End cover of a pool-floor robot; with the tray's rim below it, the first thing to meet the pool wall. Datum: robot centre at floor level, X toward this end, Z up, mm.

- Lies on the shell's crown: z = 130 out to radius 66.5, then falling on a 202 arc.
- Covers a bay in the shell, floor at z = 80, from x = 124 outward.
- Three ST2.9 x 13 screws come up through that 2.4 floor at (156, ±54) and (171, 0).
- A foam block in the bay has a domed top, radius 297.7 about (46, 0, -172.5), and is held down only by this cover.
- The tray's rim meets the lower edge at z = 66.5.
- Just inside that rim, a 1.8 x 16 slot through the tray's deck at x = 183.8 lets water in and out. The shell's end wall stands at x = 183.5.
- The end wheel reaches x = 186 at its normal setting; the cover must touch first.
- Impact: 8 kg with its water at 0.23 m/s, 0.2 J.
- Must flood and let its air out at the top. Chlorinated water, sun.
- 60,000 a year.

A thin ABS moulding suits a cover that takes 0.2 J knocks. Plain ABS turns brittle in the sun, so the grade must be black and UV-stabilised. The wall is 2.2 mm and the end reaches x = 188, 2 mm ahead of the wheel.

The underside follows the shell's crown 0.1 mm above it, so the cover closes on the crown along its inner edge and both sides while its bosses carry it. At the end the skirt stands about 2 mm clear of the shell, and water from the tray's slot rises there into the bay. It stands 7 mm proud of the crown. A sunk panel with a 300 mm spherical radius forms the top, and its inner face lies 0.1 mm over the foam block, which needs no fastener of its own.

Three 6.5 mm bosses reach down to the bay floor and take the screws from below, so no screw shows. Each screw enters its boss by 10.6 mm; less the 2.6 mm point, about 8 mm bites.

Air would collect under the highest edge, toward the robot's middle. A 10 mm wide notch in the skirt there lets it out.

The part in build123d (millimetres):

```python
"""Pod."""

import functools
import math
from build123d import *

SEAM_Z = 66.5  # shell on tray
ST22, ST29, ST35 = 2.2, 2.9, 3.5
PILOT = {ST22: 1.7, ST29: 2.3, ST35: 2.8}
BOSS = {ST22: 5, ST29: 6.5, ST35: 7.5}
CROWN_Z, CROWN_FLAT_R, CROWN_ARC_R = 130, 66.5, 202
RIM_FLANK = [(143, 138, 140), (92, 171.5, 22), (64, 151.5, 40)]
SHELL_RIM = [(183.5, 48, 200), *RIM_FLANK]
SHELL_DRAFT = 2
BAY, BAY_Z = [(124, -41, 8), (163, -93, 3), (200, -93, 3), (200, 93, 3), (163, 93, 3), (124, 41, 8)], 80  # room for a float
POD = [(203, 0, 281), (170.5, 98, 6), (158, 98.5, 9), (114.5, 44, 12)]
POD_RISE, POD_BEVEL, POD_WALL, POD_BLEND = 7, 7.5, 2.2, 1
PANEL_HIGH, PANEL_LOW = [(215, 0, 5), (181, 108, 3), (132, 37, 3)], [(214, 0, 5), (185, 104, 3), (140.5, 39, 3)]
PANEL_CENTRE, PANEL_R = (46, 0, -172.5), 300
POD_SCREWS = [(156, -54), (171, 0), (156, 54)]
POD_VENT, POD_VENT_Z = (115, 125, 10), 125.3  # a notch in the skirt's highest edge lets the air out: from x, to x, width


def tan(degrees):
    return math.tan(math.radians(degrees))


def halved(half):
    """An outline from its +Y half."""
    return half + [(x, -y, r) for x, y, r in reversed(half) if y]


def quartered(quarter):
    """An outline from its first quarter."""
    return halved(quarter + [(-x, y, r) for x, y, r in reversed(quarter) if x])


def runs(corners, inset):
    """Start, middle and end of the arc at each corner of an outline that is moved in by inset."""
    points, arcs = [Vector(x, y) for x, y, r in corners], []
    for k, p in enumerate(points):
        a, b = (p - points[k - 1]).normalized(), (points[(k + 1) % len(points)] - p).normalized()
        turn = math.atan2(a.cross(b).Z, a.dot(b))
        side, inward = math.copysign(1, turn), Vector(-a.Y - b.Y, a.X + b.X).normalized()
        r, p = max(corners[k][2] - side * inset, 0.3), p + inward * inset / math.cos(turn / 2)
        reach = r * abs(math.tan(turn / 2))
        arcs.append((p - a * reach, p + inward * side * r * (1 / math.cos(turn / 2) - 1), p + b * reach))
    return arcs


def outline(corners, z=0, inset=0):
    arcs = [[p + Vector(0, 0, z) for p in arc] for arc in runs(corners, inset)]
    return Wire([e for a, b in zip(arcs, arcs[1:] + arcs[:1]) for e in (Edge.make_three_point_arc(*a), Edge.make_line(a[2], b[0]))])


def drafted(corners, z0, z1, draft=0, inset=0):
    """The outline at z0, carried up or down to z1 while it narrows by the draft angle."""
    if not draft:
        return Solid.extrude(Face(outline(corners, z0, inset)), (0, 0, z1 - z0))
    return Solid.make_loft([outline(corners, z0, inset), outline(corners, z1, inset + abs(z1 - z0) * tan(draft))], ruled=True)


def post(d, z0, z1, at=(0, 0), draft=0):
    """A round boss or pin of diameter d at z0 that narrows toward z1."""
    plane, high = Plane((*at, z0), x_dir=(1, 0, 0), z_dir=(0, 0, z1 - z0)), abs(z1 - z0)
    return Solid.make_cone(d / 2, d / 2 - high * tan(draft), high, plane) if draft else Solid.make_cylinder(d / 2, high, plane)


def pilot(screw, mouth, floor, at=(0, 0)):
    """The cored hole in which a screw forms its thread."""
    return post(PILOT[screw] + 0.1, mouth, floor, at, 0.6)


def brick(x0, x1, y0, y1, z0, z1):
    return Solid.make_box(abs(x1 - x0), abs(y1 - y0), abs(z1 - z0), Plane((min(x0, x1), min(y0, y1), min(z0, z1))))


def wedge(x0, x1, y0, y1, z0, z1, draft=0.6):
    """A rib that narrows from z0 toward z1."""
    d = abs(z1 - z0) * tan(draft)
    (x0, x1), (y0, y1) = sorted((x0, x1)), sorted((y0, y1))
    return Solid.make_loft([Wire.make_polygon([(x0 + i, y0 + i, z), (x1 - i, y0 + i, z), (x1 - i, y1 - i, z), (x0 + i, y1 - i, z)]) for i, z in ((0, z0), (d, z1))], ruled=True)


def crown_z(r, lift=0):
    return CROWN_Z - CROWN_ARC_R + math.sqrt((CROWN_ARC_R + lift) ** 2 - max(r - CROWN_FLAT_R, 0) ** 2)


@functools.cache
def crown(lift=0):
    """All that lies under the shell's turned crown, raised by lift."""
    edge, top = 232, CROWN_Z + lift
    arc = Edge.make_three_point_arc((CROWN_FLAT_R, 0, top), (150, 0, crown_z(150, lift)), (edge, 0, crown_z(edge, lift)))
    rest = Wire.make_polygon([(edge, 0, crown_z(edge, lift)), (edge, 0, 0), (0, 0, 0), (0, 0, top), (CROWN_FLAT_R, 0, top)], close=False)
    return Solid.revolve(Face(Wire([arc, *rest.edges()])), 360, Axis.Z)


def terrace(low, high, flare=0.5):
    """A bank that follows the crown from low to high, each (outline, inset, lift), and runs on straight below and above."""
    def draped(corners, inset, lift, z=None):
        edges = [Edge.make_spline([(p.X, p.Y, z or crown_z(p.length, lift)) for p in (e @ (k / 6) for k in range(7))], parameters=list(range(7)))
                 for arcs in [runs(corners, inset)] for a, b in zip(arcs, arcs[1:] + arcs[:1]) for e in (Edge.make_three_point_arc(*a), Edge.make_line(a[2], b[0]))]
        return Wire(edges)
    return Solid.make_loft([draped(low[0], low[1] - flare, 0, 20), draped(*low), draped(*high), draped(high[0], high[1] + flare, 0, 170)], ruled=True)


def brink(shape, lift):
    """The edges of a shape along which its walls meet the crown at that lift."""
    def on_crown(e):
        spots = [e @ t for t in (0, 0.5, 1)]
        return all(math.hypot(p.X, p.Y) > CROWN_FLAT_R + 1 and abs(p.Z - crown_z(math.hypot(p.X, p.Y), lift)) < 0.01 for p in spots)
    return [e for e in shape.edges() if on_crown(e)]


@functools.cache
def pod_form(depth=0):
    """A pod as one solid, depth under its outer face."""
    slant = 0.5 * depth
    panel = Pos(PANEL_CENTRE) * Rot(90, 0, 0) * Rot(0, 0, -90) * Solid.make_sphere(PANEL_R - depth)
    sunk = terrace((halved(PANEL_LOW), -slant, -6 - depth), (halved(PANEL_HIGH), -slant, POD_RISE + 0.5 - depth)).cut(panel)
    with BuildPart() as form:
        add(terrace((halved(POD), depth + 0.6, -5 - slant), (halved(POD), POD_BEVEL + 0.5 + 0.8 * depth, POD_RISE + 0.8 - 0.4 * depth), 2))
        add(crown(POD_RISE - depth), mode=Mode.INTERSECT)
        add(sunk, mode=Mode.SUBTRACT)
        add(brick(100, 220, -120, 120, 0, SEAM_Z - depth), mode=Mode.SUBTRACT)
        if not depth:
            fillet(brink(form.part, POD_RISE), POD_BLEND)
            fillet([e for e in form.faces().filter_by(GeomType.SPHERE)[0].edges() if e.center().X < POD[1][0] - 5], POD_BLEND)
    return form.part


@functools.cache
def pod_seat(gap=0.1):
    """The shell's plain body, on which a pod lies."""
    return (drafted(quartered(SHELL_RIM), SEAM_Z - 5, 140, SHELL_DRAFT, -0.4 - gap) & crown(gap)).cut(drafted(BAY, BAY_Z + gap, 140, -1.5, 0.3))


def pod_vent():
    start, end, width = POD_VENT
    return wedge(start, end, -width / 2, width / 2, POD_VENT_Z - 4, POD_VENT_Z, 3)


with BuildPart() as pod:
    add(pod_form())
    add(pod_form(POD_WALL), mode=Mode.SUBTRACT)
    add([pod_seat(), pod_vent()], mode=Mode.SUBTRACT)
    for at in POD_SCREWS:
        add(post(BOSS[ST29], BAY_Z, 125, at, -0.6) & pod_form(POD_WALL / 2))
    add([pilot(ST29, BAY_Z, BAY_Z + 17 + 2.5 * bool(at[1]), at) for at in POD_SCREWS], mode=Mode.SUBTRACT)

result = pod.part
```
